A drone rotor has two folding blades, each turning on a sleeve 40 mm from the shaft, one on either side. A plate holds the sleeves from below; your part holds them from above, so that the pivots are supported at both ends.

Heights are from the plate's top. The sleeves, 10 mm outside, end at 12.7 mm, and your part lies on them. An M6 × 25 socket screw goes down through each into the plate, which is 8 mm thick and tapped through; it mustn't come out below. Beside each sleeve your underside backs a 20 mm wave spring that pushes with 120 N on a 28 mm washer.

At 2,100 rpm each blade pulls outward with 2.5 kN, half of it on you, and bends upward with about 10 N·m. Keep it light, as it spins. It works outdoors in spray. 4,000 a year.

The bending sets the section. 10 N·m over the 28 mm washer is about 360 N, acting 14 mm outboard of the screw: 5 N·m. I use 7075-T6 plate, 6 mm thick, laser cut to a round-ended bar 110 × 30 mm, which covers the washers.

Full thickness is only needed along the middle, so the edges are milled down to 4 mm and leave a rib 16 mm wide. At the screw hole the modulus is about 60 mm³: 84 MPa from bending, plus 1,250 N / 108 mm² = 12 MPa from the pull. That is well below the alloy's strength.

The screw holes are 6.2 mm, at ±40 mm. Each head sinks 1.5 mm into an 11 mm counterbore. That leaves 25 − 4.5 − 12.7 = 7.8 mm of screw in the 8 mm plate: nearly all its thread, and nothing out below. Anodising protects it from the spray.

The model, in CadQuery:

```python
"""Blade bridge. Its underside is at z = 0, which lies 12.7 mm above the plate's top."""

import cadquery as cq

BAR_W = 30
BRIDGE_T = 6
BLADE_PIVOT = 40
BRIDGE_SINK = 1.5
BRIDGE_SINK_D = 11
SIDES = (-1, 1)

BRIDGE_RIB_W, BRIDGE_STEP = 16, 2


def bridge_outline(width=BAR_W):
    return cq.Workplane("XY").slot2D(2 * BLADE_PIVOT + width, width)


bridge = (
    bridge_outline().extrude(BRIDGE_T - BRIDGE_STEP)
    .union(bridge_outline(BRIDGE_RIB_W).extrude(BRIDGE_T))
    .faces(">Z").workplane(origin=(0, 0, 0))
    .pushPoints([(side * BLADE_PIVOT, 0) for side in SIDES])
    .cboreHole(6.2, BRIDGE_SINK_D, BRIDGE_SINK)
)

result = bridge
```
